This piece joins the lower half of a rolling knee to the calf. Datum: the lower knee axis and the bracket's leg-side face; angles run from the rear toward the top.

- Leg side: a toothed roller with M4 countersunk holes at radius 22, at -54, -6, 126 and 174 degrees, and 4 mm dowel holes at -30 and 150.
- Outer side: a pulley hub, 30.96 across, its foot 5 mm out. At radius 11.75 it has M4 threads at 45 degrees and every 90 on, and dowel holes at 0 and 180. A 12 mm axle passes through.
- 64 mm above: another roller, 66 over its teeth, flush with the datum face. As the knee bends, it rolls round the datum axis, from 3 degrees forward to 62.5 to the rear.
- Below: a 6 mm front-to-back pin, 62 down and 6 out. The fork on it is 20 mm wide between bush flanges and swings 50 degrees each way.
- A lead clip's M3 post, 13.7 forward and 41.7 down.

The pulley brings 22.9 N m, and up to 16 leaves at the pin.

The upper roller is flush with my leg-side face, so the two must not overlap. Its teeth reach to 31 mm from my axis, and I end the bracket in an arc of 30.5 mm radius.

Most of it is 6 mm plate, enough for the roller's M4 threads. A 1 mm deep, 31 mm recess centres the pulley's hub, whose screws are sunk from the leg's side. The 13.2 mm bore clears the axle.

Below 45 mm the thickness doubles to 12, so that the pin has 3 mm of metal on each side. The tongue is 19.8 mm wide, with 0.1 to each bush flange, and its end is rounded about the pin so that the fork can swing. With the pin's hole taken out, 16 N m gives 16,000 / 392 = 41 MPa there.

I mill it from 7075, tumble it so that no edge cuts the wearer, and anodise it black.

The part in FreeCAD (millimetres):

```python
"""Shank bracket."""

import math
import FreeCAD as App
import Part
from FreeCAD import Vector

CLEAR = {2.5: 2.9, 3: 3.4, 4: 4.5, 5: 5.5}  # clearance holes
SUNK = 2.24  # ISO 10642 head, in diameters
DOWEL_TIGHT = 3.98
PLATE = 6  # thickness round the knee axis
HUB_D = 31
HUB_FOOT = 5
HUB_BORE = 13.2
HUB_SCREW_R = 11.75
ROLLER_BOLT_R = 22
ROLLER_DOWEL_AT = 30
ROLLER_SCREW_OFF = 24
END_R = 30.5
END_SIDES = (20, 13)
HINGE_1 = 62
KNUCKLE_R = 6
HINGE_W = 43
GAUGE_RING = (43, 240)
PIN_D = 6
NOTCH = 9.2
NOTCH_R = 3.2
TONGUE_W = 19.8
NECK_W, NECK_FROM, BLOCK_FROM = 38, -32, -45


def polar(r, angle, about=(0, 0)):
    return about[0] + r * math.cos(math.radians(angle)), about[1] + r * math.sin(math.radians(angle))


def circle_of(r, count, first=0, about=(0, 0)):
    return [polar(r, first + 360 * k / count, about) for k in range(count)]


def spun(point, angle):
    return polar(math.hypot(*point), math.degrees(math.atan2(point[1], point[0])) + angle)


def drills(places, d, sink=0):
    """Holes up through the plate, with a countersink of that diameter."""
    deep = (sink - d) / 2 if sink else 0
    one = Part.makeCylinder(d / 2, PLATE - deep, Vector(0, 0, deep))
    if sink:
        one = one.fuse(Part.makeCone(sink / 2, d / 2, deep))
    return [one.translated(Vector(x, y, 0)) for x, y in places]


def roller_fixings(side):
    """Screws and dowels of the thigh's (1, the upper) or the shank's (-1, the lower) roller."""
    dowels = circle_of(ROLLER_BOLT_R, 2, side * ROLLER_DOWEL_AT)
    return [spun(dowel, way * ROLLER_SCREW_OFF) for dowel in dowels for way in (-1, 1)], dowels


SHANK_SCREWS, SHANK_DOWELS = roller_fixings(-1)
HUB_SCREWS, HUB_DOWELS = circle_of(HUB_SCREW_R, 4, 45), circle_of(HUB_SCREW_R, 2)
SHOULDER, CLIP_REACH = -HINGE_1 + NOTCH, 9  # a P-clip's ring lies so far from its screw
GAUGE_CLIP = polar(CLIP_REACH, GAUGE_RING[1] + 90, polar(*GAUGE_RING))


def bracket_outline():
    """The outline seen from above, as a prism that stands 1 mm proud of the knuckle, the top and the bottom."""
    tongue, neck, tip = TONGUE_W / 2, NECK_W / 2, -HINGE_1 - KNUCKLE_R - 1
    side = [(tongue, tip, 0), (tongue, SHOULDER, NOTCH_R), (neck, SHOULDER, 2), (neck, NECK_FROM, 6), (END_R, -END_SIDES[1], 6), (END_R, 0, 0)]
    corners = [(-x, y, r) for x, y, r in side[::-1]] + side
    sides = Part.makePolygon([Vector(x, y, -1) for x, y, r in corners])
    end = Part.Arc(Vector(END_R, 0, -1), Vector(0, END_R, -1), Vector(-END_R, 0, -1)).toShape()
    prism = Part.Face(Part.Wire(sides.Edges + [end])).extrude(Vector(0, 0, 2 * KNUCKLE_R + 2))
    for x, y, r in corners:
        if r:
            middle = Vector(x, y, KNUCKLE_R)
            prism = prism.makeFillet(r, [e for e in prism.Edges if e.CenterOfMass.distanceToPoint(middle) < 0.01])
    return prism


def bracket_profile():
    """The plate, the block and its knuckle seen from the side, drawn out across the width."""
    x, top = -HINGE_W, 2 * KNUCKLE_R
    sides = Part.makePolygon([
        Vector(x, -HINGE_1, 0),
        Vector(x, 50, 0),
        Vector(x, 50, PLATE),
        Vector(x, BLOCK_FROM, PLATE),
        Vector(x, BLOCK_FROM, top),
        Vector(x, -HINGE_1, top),
    ])
    knuckle = Part.Arc(Vector(x, -HINGE_1, top), Vector(x, -HINGE_1 - KNUCKLE_R, KNUCKLE_R), Vector(x, -HINGE_1, 0)).toShape()
    return Part.Face(Part.Wire(sides.Edges + [knuckle])).extrude(Vector(2 * HINGE_W, 0, 0))


def pin_hole(y, z, d):
    return Part.makeCylinder(d / 2, 2 * HINGE_W, Vector(-HINGE_W, y, z), Vector(1, 0, 0))


bracket = bracket_profile().common(bracket_outline())
bracket = bracket.cut(pin_hole(-HINGE_1, KNUCKLE_R, PIN_D))
bracket = bracket.cut(Part.makeCylinder(HUB_D / 2, PLATE - HUB_FOOT, Vector(0, 0, HUB_FOOT)))
holes = drills([(0, 0)], HUB_BORE)  # the pulley's pilot
holes += drills(HUB_SCREWS, CLEAR[4], sink=4 * SUNK) + drills(HUB_DOWELS + SHANK_DOWELS, DOWEL_TIGHT)
holes += drills(SHANK_SCREWS, 4) + drills([GAUGE_CLIP], 3)
for hole in holes:
    bracket = bracket.cut(hole)

result = bracket.removeSplitter()
Part.show(result)
```
